- Joins a servo motor to the reducer in a robot's shoulder, centres one on the other and closes the reducer's oil room.
- Datum: the reducer's outer face, with positive outward. The reducer lies in a round recess, 325 mm H7, whose mouth is at +5.
- Sixteen M12 screws on a 300 mm circle clamp this part and the reducer's flange to the frame together. The top two stand astride the vertical, 11.25° to each side.
- The reducer's face has an O-ring groove from 251 to 259 mm in diameter. Inside 230 mm its parts turn in oil, and reach out to −7.
- The motor's seat lies at +35: pilot 130 mm, four M12 on a 215 mm circle at 45°. The motor's face has an O-ring groove from 131 to 139 mm in diameter. The motor weighs 25.5 kg and its axis is level.
- Oil is filled at the top and drained at the bottom, with the motor in place.
- 2,000 a year; splashing water.

What matters is that the motor's pinion runs true to the reducer. The 130 mm pilot and the rim that fits the 325 mm recess are therefore cut in one set-up. The blank is sand-cast in ductile iron, which gives the hollow side almost for nothing.

The rim is 15 mm thick, with the M12 heads on spot faces. Inside it a hollow, 233 mm wide at its mouth, saves 3 kg of iron, opens both plug holes to the oil room and leaves almost 9 mm of sealing face within the O-ring groove. A pad of 268 mm rises to the motor's seat; it stays inside the ring of screw heads.

The wall under the motor is 20 mm thick, less than its threads need with their drill tips. Four bosses on the inside keep those holes blind, so no oil creeps up the screws.

Two M12 × 1.5 plugs sit 104 mm above and below the axis, outside the motor's 176 mm square. The edges that stand out of the frame are chamfered 1.5 mm.

CAD program (CadQuery, mm):

```python
"""Motor flange. Z runs outward along the motor's axis and Y points up; the reducer's outer face lies at z = 245."""

import math
import cadquery as cq

STOCK = 3
LEAD_IN = 0.6
ROUGH_BREAK = 1.5
SLIP = 0.03
PITCH = {3: 0.5, 4: 0.7, 5: 0.8, 6: 1, 8: 1.25, 10: 1.5, 12: 1.75, 14: 2, 16: 2, 24: 3}
CLEAR = {3: 3.4, 4: 4.5, 5: 5.5, 6: 6.6, 8: 9, 10: 11, 12: 13.5, 16: 17.5, 24: 28}
TAP_DRILL = {3: 2.5, 4: 3.3, 5: 4.2, 6: 5, 8: 6.8, 10: 8.5, 12: 10.2, 16: 14, 24: 21}
CASE_FLANGE_D = 325
CASE_FACE = 245
CASE_R = 150
CASE_SCREWS = 16
MOTOR_FLANGE_RIM, MOTOR_SEAT, MOTOR_PAD_D, OIL_PLUG_R = 260, 280, 268, 104
MOTOR_PILOT, MOTOR_CIRCLE, MOTOR_SCREW = 130, 215, 12


def polar(r, angle, centre=(0, 0)):
    return centre[0] + r * math.cos(math.radians(angle)), centre[1] + r * math.sin(math.radians(angle))


def circle_of(r, count, start=0, centre=(0, 0)):
    return [polar(r, start + 360 * k / count, centre) for k in range(count)]


def turned(profile):
    """A solid of revolution about Z, from (diameter, z) corners."""
    return cq.Workplane("XZ").polyline([(d / 2, z) for d, z in profile]).close().revolve(360, (0, 0), (0, 1))


def placed(piece, places):
    """Copies of a piece, moved to (x, y) places."""
    return cq.Workplane("XY").pushPoints(places).eachpoint(lambda loc: piece.val().moved(loc))


CASE_SCREW_PLACES = circle_of(CASE_R, CASE_SCREWS, 180 / CASE_SCREWS)
MOTOR_FLANGE_ROOM_D, CASE_SCREW_SEAT = 232, MOTOR_FLANGE_RIM - 2
OIL_PLUGS, MOTOR_SCREWS = circle_of(OIL_PLUG_R, 2, 90), circle_of(MOTOR_CIRCLE / 2, 4, 45)  # filler at the top, drain at the bottom
MOTOR_FLANGE_EDGES = [(CASE_FLANGE_D, MOTOR_FLANGE_RIM), (MOTOR_PAD_D - 5, MOTOR_SEAT)]  # these stand out of the frame, and are chamfered


def motor_flange_casting():
    rim, room, hole = CASE_FLANGE_D + 2 * STOCK, MOTOR_FLANGE_ROOM_D, MOTOR_PILOT - 2 * STOCK
    flange = turned([(room + 2, CASE_FACE - STOCK), (rim - 1, CASE_FACE - STOCK), (rim, MOTOR_FLANGE_RIM), (MOTOR_PAD_D + 6, MOTOR_FLANGE_RIM),
                     (MOTOR_PAD_D, MOTOR_FLANGE_RIM + 3), (MOTOR_PAD_D - 6, MOTOR_SEAT + STOCK), (hole, MOTOR_SEAT + STOCK),
                     (hole - 1, MOTOR_FLANGE_RIM), (room - 2, MOTOR_FLANGE_RIM)])
    # bosses keep the motor's threads out of the oil
    boss = turned([(0, CASE_FACE + 1), (24, CASE_FACE + 1), (28, MOTOR_FLANGE_RIM), (0, MOTOR_FLANGE_RIM)])
    return flange.union(placed(boss, MOTOR_SCREWS))


# reducer face, motor seat and rim
envelope = (
    cq.Workplane("XY", origin=(0, 0, CASE_FACE))
    .circle((CASE_FLANGE_D - SLIP) / 2)
    .extrude(MOTOR_SEAT - CASE_FACE)
)
flange = motor_flange_casting().intersect(envelope)

# motor pilot
flange = flange.cut(turned([
    (0, MOTOR_SEAT), (MOTOR_PILOT + 2 * LEAD_IN, MOTOR_SEAT), (MOTOR_PILOT, MOTOR_SEAT - LEAD_IN),
    (MOTOR_PILOT, MOTOR_FLANGE_RIM - 1), (0, MOTOR_FLANGE_RIM - 1),
]))

# case screws and their seats, then the oil plugs
flange = (
    flange
    .copyWorkplane(cq.Workplane("XY", origin=(0, 0, MOTOR_FLANGE_RIM)))
    .pushPoints(CASE_SCREW_PLACES)
    .cboreHole(CLEAR[12], 20, MOTOR_FLANGE_RIM - CASE_SCREW_SEAT)
    .copyWorkplane(cq.Workplane("XY", origin=(0, 0, MOTOR_SEAT)))
    .pushPoints(OIL_PLUGS)
    .hole(12)
)

# motor screws
drill = TAP_DRILL[MOTOR_SCREW]
thread_end = MOTOR_SEAT - 21
drill_end = thread_end - 3 * PITCH[MOTOR_SCREW]
tapped_hole = turned([
    (0, MOTOR_SEAT), (MOTOR_SCREW, MOTOR_SEAT), (MOTOR_SCREW, thread_end), (drill, thread_end),
    (drill, drill_end), (0, drill_end - 0.3 * drill),
])
flange = flange.cut(placed(tapped_hole, MOTOR_SCREWS))

for d, z in MOTOR_FLANGE_EDGES:
    flange = flange.cut(turned([
        (d - 2 * ROUGH_BREAK, z), (d + 2 * ROUGH_BREAK, z - 2 * ROUGH_BREAK), (d + 2 * ROUGH_BREAK, z),
    ]))

result = flange
```
